The rear axle of a patrol robot rocks ±5° about a lengthwise shaft, and this block ties the axle beam to that shaft. The beam is an aluminium plate 80 mm wide and 15 thick, with its top face as datum. The shaft's axis is 22 mm above it. Two flanged bronze bushes, 30 mm outside, 25 mm long under a flange 2 mm thick, go in from the ends; the frame's lugs stand 86.2 mm apart, and a 1 mm shim goes at each. When one wheel strikes an edge it pushes back with 2.1 kN, 205 mm to the side and 255 mm below the datum, and the axle must stay square. Dirt and wet reach it. One a robot, 50 a year.

Two loads set this block: the blow twists the axle by 2.1 × 0.205 = 430 N m about the upright, and tips it by 2.1 × 0.255 = 535 N m. Both go through the joint with the beam, so the base is as wide as the beam, 80 mm, and 90 mm across the robot, with four M8 at ±28 and ±33 mm.

Tightened to 24 N m, each screw clamps with about 15 kN. At a friction of 0.2 on dry faces the four hold 60 × 0.2 × 43 mm = 520 N m of twist. That is enough, but the push itself uses up most of what is left, so the faces must stay free of oil. Tipping adds about 4 kN to a screw, in threads 18 mm deep.

I mill it from 6061 flat bar and bore both bush seats in one pass, so that they line up. At 44 mm high it leaves 7 mm over the 30 mm bore. With the bushes' flanges and the shims it fills the lugs' gap to 0.1 mm at each end.

CAD program (build123d, mm):

```python
"""Pivot block."""

from collections import namedtuple
from build123d import *

UP = (0, 0, 1)
ON_BASE = (Align.CENTER, Align.CENTER, Align.MIN)
PITCH = {3: 0.5, 4: 0.7, 5: 0.8, 6: 1, 8: 1.25}
LEAD = 0.5  # lead-in on bores, spigots and shaft ends
Drilling = namedtuple("Drilling", "at along d depth kind sink", defaults=("drill", 0))


def corners(x, y):
    return [(-x, -y), (-x, y), (x, -y), (x, y)]


def holes(points, z, along, d, depth, kind="drill", sink=0):
    return [Drilling((x, y, z), along, d, depth, kind, sink) for x, y in points]


BEAM_W = 80
BLOCK, BLOCK_SCREWS = (BEAM_W, 90, 44), corners(28, 33)  # four M8 at 24 N m, on dry faces, keep the axle square when one wheel alone meets a step
BUSH_D = 30
BLOCK_HOLES = holes(BLOCK_SCREWS, 0, UP, 8, 18, "tap")


def drill(table):
    """Cuts drilled, reamed, countersunk and tapped holes; a blind thread's core hole goes three pitches deeper."""
    for hole in table:
        with Locations(Plane(origin=hole.at, z_dir=hole.along)):
            Cylinder(hole.d / 2, hole.depth, align=ON_BASE, mode=Mode.SUBTRACT)
            if hole.kind == "tap":
                Cylinder((hole.d - PITCH[hole.d]) / 2, hole.depth + 3 * PITCH[hole.d], align=ON_BASE, mode=Mode.SUBTRACT)
            if hole.sink:
                Cone(hole.sink / 2, 0, hole.sink / 2, align=ON_BASE, mode=Mode.SUBTRACT)


with BuildPart() as block:
    Box(*BLOCK, align=ON_BASE)
    drill([Drilling((s * BLOCK[0] / 2, 0, BLOCK[2] / 2), (-s, 0, 0), BUSH_D, BLOCK[0] / 2, sink=BUSH_D + 2 * LEAD) for s in (-1, 1)] + BLOCK_HOLES)

result = block.part
```
